Rain must not get under the lid of a survey drone, a light formed cover that eight quarter-turn studs hold down. Its flange is mirrored about both axes in plan, with corners in each quarter at (70, 283), (125, 264), (159, 222) and (178, 140) mm from the centre, rounded to 60 mm, and it stops 1 mm above a flat hull on the heads of the stud receptacles; these are 12 mm across and stand at (±169, ±110) and (±60, ±275). The seal is opened at every battery change, the thin flange can press only lightly, and 150 are needed a year.

A thin flange held at eight points cannot press a solid rubber seal flat. I use soft closed-cell sponge, 1.5 mm thick. The lid stops at 1 mm, so the sponge is squeezed by a third and never crushed.

The band is only 5 mm wide, which keeps the closing force low. It follows the flange 0.5 mm inside its edge, so it does not show or catch.

The receptacles would interrupt the band, and water could follow the studs. Each one therefore gets an eye: a 12.4 mm hole round the 12 mm head, in a 17 mm ring that joins the band and is trimmed to its outer edge.

The piece is flat, so it is laser-cut in one loop from sheet. That needs no tool and leaves no butt joint to leak.

The part in build123d (millimetres):

```python
"""Lid gasket. A narrow band, which the light lid can squeeze, with an eye round each receptacle."""

from build123d import *

LEAD_IN = 0.5
GASKET, GASKET_W = 1.5, 5  # soft closed-cell sponge, squeezed by a third, down to the heads of the receptacles
LID_RIM = [(70, 283), (125, 264), (159, 222), (178, 140)]  # one quarter of the flange, which lies on the hull and not flush in it
LID_STUDS = [(u * x, v * y) for x, y in ((169, 110), (60, 275)) for u in (-1, 1) for v in (-1, 1)]  # captive; pushed to lock, a quarter turn to open
CATCH_HEAD = 12


def all_round(quarter):
    """A doubly symmetric outline from the corners of one quarter, anticlockwise."""
    half = [*quarter[::-1], *((-x, y) for x, y in quarter)]
    return [*half, *((-x, -y) for x, y in half)]


def rounded_outline(quarter, radius):
    with BuildSketch() as outline:
        Polygon(*all_round(quarter), align=None)
        fillet(outline.vertices(), radius)
    return outline.sketch


rim = rounded_outline(LID_RIM, 60)
outer, inner = offset(rim, -LEAD_IN), offset(rim, -LEAD_IN - GASKET_W)
with BuildPart() as gasket:
    with BuildSketch():
        add(outer)
        add(inner, mode=Mode.SUBTRACT)
        with Locations(*LID_STUDS):
            Circle(CATCH_HEAD / 2 + GASKET_W / 2)
            Circle(CATCH_HEAD / 2 + 0.2, mode=Mode.SUBTRACT)
        add(outer, mode=Mode.INTERSECT)
    extrude(amount=GASKET)

result = gasket.part
```
